This cover joins a serving robot's front column to its screen and hides the steel bracket that carries the screen. 2,000 a year, indoors.

Datum: the column's inner face, y forward, and the top of its outer shell, z up. The column is 246 wide. Its top is at z = 0 from y = 6 forward, and at z = −22 behind that. Its front is round, with a radius of 249.5 mm, and reaches y = 43.5 in the middle.

The screen's flat seat is 64 wide and leans back 45°. A plug of 15 mm diameter stands 20 mm out of it, square to it, at y = −5.3, z = 47.4. Four M4 screws stand square to the seat, 20 mm either side of the middle and 9 mm up and down the slope from the plug. The bracket, 60 wide, lies parallel to the seat and 3 mm below it. The screws come from beneath the bracket, have 7.6 mm heads, and must be reachable with this cover in place. The bracket takes all pushes on the screen.

Since the bracket carries the load, this is only a skin, except at the seat. It is ABS, moulded with a 3 mm wall, which also fills the space between bracket and screen, so the screen's four screws hold the cover too. There the wall is squeezed by the screws, and passes the pushes on the screen to the bracket.

The shape is a hood, closed at its upper end and open toward the column. It draws off its core at 46°, 1° steeper than the seat, so that the seat too has 1° of draft. It starts as wide as the column and ends 0.5 mm above the column's stepped top.

Its upper side is arched with a radius of 340 mm, and a flat cut across the crown leaves a seat 64 mm wide, the same as the screen's.

The seat has four 4.5 mm holes for the screws and a 20 mm hole that lets the plug through. In line with the screws, the lower back has four 9 mm holes, which pass the 7.6 mm heads and the key. All these holes lie across the draw, so they are drilled in a jig and the mould needs no slides.

CAD program (FreeCAD, mm):

```python
"""Neck: the cover between the column and the screen, which is called the head here.

It is drawn along its draw: x across, y backward and up the slope at 46 degrees, z out of the screen.
Its origin is the middle of the screen's glass, 8.5 forward of the brief's datum and 96.5 above it.
The column's and the screen's places count from the robot's middle and the floor, with forward as -y:
there the column's inner face is at y = -206, and the top of its outer shell at z = 1041.
"""

import math
import FreeCAD as App
import Part
from FreeCAD import Vector


def place(x=0, y=0, z=0, tilt=0):
    """A place at a point, tilted about x."""
    return App.Placement(Vector(x, y, z), App.Rotation(Vector(1, 0, 0), tilt))


WALL, GAP, DRAFT = 3, 0.5, 1
COLUMN_W = 246
COLUMN_Y = 206
COLUMN_SPLIT = 212
CORNER_R = 20
FRONT_TOP = 1041
BEND_Z = 1019
HEAD_TILT, SCREEN_Y, SCREEN_Z = 45, -214.5, 1137.5
HEAD = place(0, SCREEN_Y, SCREEN_Z, HEAD_TILT)
NECK = HEAD * place(tilt=DRAFT)
NECK_END, NECK_CROWN, NECK_CROWN_R, NECK_LAND = -3, -43, 340, -44.5
HEAD_DUCT_Y = -25
HEAD_DUCT_D = 20
HEAD_SCREWS = [(x, y) for x in (-20, 20) for y in (-34, -16)]
BELLY_DEPTH, KEY_HOLE = 95, 9  # the head's screws go in through the neck's back
CLEAR = {2.2: 2.6, 3: 3.4, 3.5: 4, 4: 4.5, 5: 5.5, 6: 6.6, 8: 9}  # clearance holes, ISO 273 medium
FAR = 300


def tan(degrees):
    return math.tan(math.radians(degrees))


def prism(points, way):
    """A closed outline, extruded along way."""
    return Part.Face(Part.makePolygon(points + points[:1])).extrude(way)


def neck_body(less=0):
    """The neck, running on down past its open end."""
    world, head = NECK.inverse(), NECK.inverse() * HEAD
    w, root = COLUMN_W / 2 - less, -95
    end = NECK_END - less
    plan = [Vector(s * (w - (y - root) * tan(DRAFT)), y, -110) for s, y in ((-1, -120), (1, -120), (1, end), (-1, end))]
    body = prism(plan, Vector(0, 0, 90))
    corners = [e for e in body.Edges if e.BoundBox.ZLength > 1 and e.CenterOfMass.y > root]
    body = body.makeFillet(CORNER_R - less, corners)

    crown = Part.makeCylinder(NECK_CROWN_R - less, FAR, Vector(0, 0, -FAR / 2))
    crown = crown.transformed((head * place(z=NECK_CROWN - NECK_CROWN_R, tilt=90)).toMatrix())
    below_land = Part.makeBox(2 * FAR, 2 * FAR, FAR, Vector(-FAR, -FAR, NECK_LAND - less - FAR))
    below_land = below_land.transformed(head.toMatrix())
    belly = world * place(0, -COLUMN_Y, BEND_Z, HEAD_TILT + 2 * DRAFT)
    above_belly = Part.makeBox(2 * FAR, 2 * FAR, FAR, Vector(-FAR, -FAR, less))
    above_belly = above_belly.transformed(belly.toMatrix())
    return body.common(crown).common(below_land).common(above_belly)


def column_top():
    """What the front column takes away from the neck."""
    outline = [(-400, 800), (0, 800), (0, BEND_Z + GAP), (-COLUMN_SPLIT + GAP, BEND_Z + GAP), (-COLUMN_SPLIT + GAP, FRONT_TOP + GAP), (-400, FRONT_TOP + GAP)]
    top = prism([Vector(-FAR, y, z) for y, z in outline], Vector(2 * FAR, 0, 0))
    return top.transformed(NECK.inverse().toMatrix())


SEAT_HOLES = [(CLEAR[4], HEAD_SCREWS), (HEAD_DUCT_D, [(0, HEAD_DUCT_Y)])]
NECK_SEAT = NECK.inverse() * HEAD * place(z=NECK_LAND)
SEAT_UP = NECK_SEAT.Rotation.multVec(Vector(0, 0, 1))
NECK_HOLES = [(d, NECK_SEAT.multVec(Vector(x, y, 0)), SEAT_UP * -1, WALL + 1) for d, places in SEAT_HOLES for x, y in places]
NECK_HOLES += [(KEY_HOLE, NECK_SEAT.multVec(Vector(x, y, -BELLY_DEPTH - NECK_LAND)), SEAT_UP, 4 * WALL) for x, y in HEAD_SCREWS]


def neck_moulding():
    return neck_body().cut(neck_body(WALL)).cut(column_top())


piece = neck_moulding()
for d, mouth, way, depth in NECK_HOLES:
    piece = piece.cut(Part.makeCylinder(d / 2, depth, mouth, way))

result = piece.removeSplitter()
Part.show(result)
```
